- Two of these, side by side on one pin, keep a pipette latch closed.
- Datum: the axis of the pin, which is 3 mm thick. "Front" is towards the pipette.
- Latch: above each spring it has a pocket 9 mm long along the pin, from 11 mm behind to 3.6 mm in front, with its roof 3 mm above the axis. With the latch closed, the roof rises 4° towards the back. Pushing up on the roof behind the pin closes the latch.
- Fixed holder: a floor 5.5 mm below the axis, with a 1.6 mm hole, 6.5 mm deep, 2.1 mm in front and 2 mm from the pocket's left end, seen from behind.
- Closed, the pipette tries to open the latch with up to 102 N mm, shared by both springs.
- Opening turns the latch by 12°. The thumb presses 14.5 mm from the axis and may need 20 N at most.
- Splashes and alcohol, 5 to 40 °C.
- Needed: 800 a year.

Each spring must give over 51 N mm with the latch closed, and less than 20 x 14.5 / 2 = 145 N mm with it open. A torsion spring round the existing pin fits the pocket and needs no further anchor than the hole.

I wind it from 1 mm stainless spring wire at 4.6 mm mean diameter, which leaves 0.3 mm all round the pin, and still 0.25 mm when the open latch has wound it tighter. It has 4.2 turns; with the bending of its legs that counts as 4.61. The rate is 193000 x 1⁴ / (64 x 4.6 x 4.61) = 142 N mm a radian. Fitted with 24° of preload it gives 60 N mm, and 89 N mm after 12° more. The thumb then needs 2 x 89 / 14.5 = 12 N.

The program draws the spring free, with its rear leg 24° higher than it sits under the closed latch. Made to its fitted shape, with the coil turning through 1524.5°, it would have no preload and give 0 of the 51 N mm needed. So COIL_ANGLE is 24° less, 1500.5°.

At 89 N mm the wire sees 32 x 89 / π = 910 MPa, or about 1080 MPa at the inside of the coil, which calls for hard-drawn spring wire.

One leg, 11 mm long, stands 5.5 mm deep in the hole. The other, 8 mm long, points back and pushes up on the roof. A pitch of 1.15 mm keeps the turns from rubbing.

The part in build123d (millimetres):

```python
"""Gripper spring, drawn free, not as fitted: x to the front, y up, z along the pin from the leg in the hole."""

from build123d import *

WIRE = 1
COIL_R = 2.3
COIL_PITCH = 1.15
COIL_ANGLE = 1500.5  # free; the closed latch winds it up by 24 more
SPRING_LEGS = (11, 8)
ABOVE = (Align.CENTER, Align.CENTER, Align.MIN)
LEG_TIPS = [Pos(COIL_R, -SPRING_LEGS[0]) * Rot(-90, 0, 0), Rot(0, 0, COIL_ANGLE) * Pos(COIL_R, SPRING_LEGS[1], COIL_PITCH * COIL_ANGLE / 360) * Rot(90, 0, 0)]


def rod(d, z0, z1, mode=Mode.ADD):
    with Locations((0, 0, z0)):
        Cylinder(d / 2, z1 - z0, align=ABOVE, mode=mode)


with BuildPart() as spring:
    with BuildLine():
        coil = Helix(COIL_PITCH, COIL_PITCH * COIL_ANGLE / 360, COIL_R)
    with BuildSketch(Plane(coil @ 0, z_dir=coil % 0)):
        Circle(WIRE / 2)
    sweep(is_frenet=True)
    for tip, length in zip(LEG_TIPS, SPRING_LEGS):  # one leg in the holder, one under the thumb pad
        with Locations(tip):
            rod(WIRE - 0.02, 0, length + 0.05)

result = spring.part
```
